A drone's satellite antenna, about 50 g, stands on a 4 mm rod some 195 mm above a hinge, and folds down for transport. The rod rises from a stud with an M8 x 1 thread, which swings in a slotted block. Measured from the hinge, the block's top is at 9 mm and the stud ends at 18; the block is 18 mm wide across its 8.1 mm slot. Design the part that locks the mast upright by hand and frees it without coming off the rod. It works outdoors, on 120 aircraft a year.

Screwed down on the block's top, a nut pulls the stud upright and holds it by a flat face, with no play. I turn it from 6061 to keep the mast's foot light.

The base is 14 mm across, with a small chamfer. It bridges the 8.1 mm slot and bears on some 2.5 mm of the block at each side, while staying inside its 18 mm width.

Locked, the nut has 9 mm of stud in it. The thread is 12 mm deep, so the stud never reaches its end before the base seats.

Above the thread a 4.4 mm bore lets the nut ride up the 4 mm rod, so it can't get lost. At 18 mm the nut is tall enough for fingers; over the lowest 10 mm it is straight and knurled at 0.8 mm pitch, then it tapers to 9.2 mm at the top. If it were smooth, with only 3 mm of straight rim, wet or gloved fingers would slip on it and ride up the taper, and it couldn't be relied on to lock by hand outdoors. The knurl's grooves are 0.35 mm deep, less than the base's chamfer, so they leave the flat face whole.

The model, in CadQuery:

```python
"""Mast nut. z runs up from its base, which lies 9 mm above the hinge when locked."""

import math

import cadquery as cq

FINE_PITCH = 1
MAST_THREAD = 8
NUT_H = 18
NUT_THREAD = 12
NUT_CLEAR = 4.4
NUT_OUTSIDE = [(6.6, 0), (7, 0.4), (7, 10), (4.6, NUT_H)]
KNURL_GROOVES, KNURL_CUT = 55, 0.5  # 0.8 pitch round the straight part; each groove is the corner of a square of this side


def drill(d, depth):
    return cq.Workplane("XY").circle(d / 2).extrude(depth)


def solid_profile(outside):
    return [(0, outside[0][1]), *outside, (0, outside[-1][1])]


# the knurl runs out in the chamfer and in the taper
knurl = (
    cq.Workplane("XY")
    .polarArray(NUT_OUTSIDE[1][0], 180 / KNURL_GROOVES, 360, KNURL_GROOVES)
    .polygon(4, KNURL_CUT * math.sqrt(2))
    .extrude(NUT_H)
)

nut = (
    cq.Workplane("XZ")
    .polyline(solid_profile(NUT_OUTSIDE))
    .close()
    .revolve(360, (0, 0, 0), (0, 1, 0))
    .cut(drill(MAST_THREAD, NUT_THREAD))
    .cut(drill(MAST_THREAD - FINE_PITCH, NUT_THREAD + 2 * FINE_PITCH))
    .cut(drill(NUT_CLEAR, NUT_H))
    .cut(knurl)
)

result = nut
```
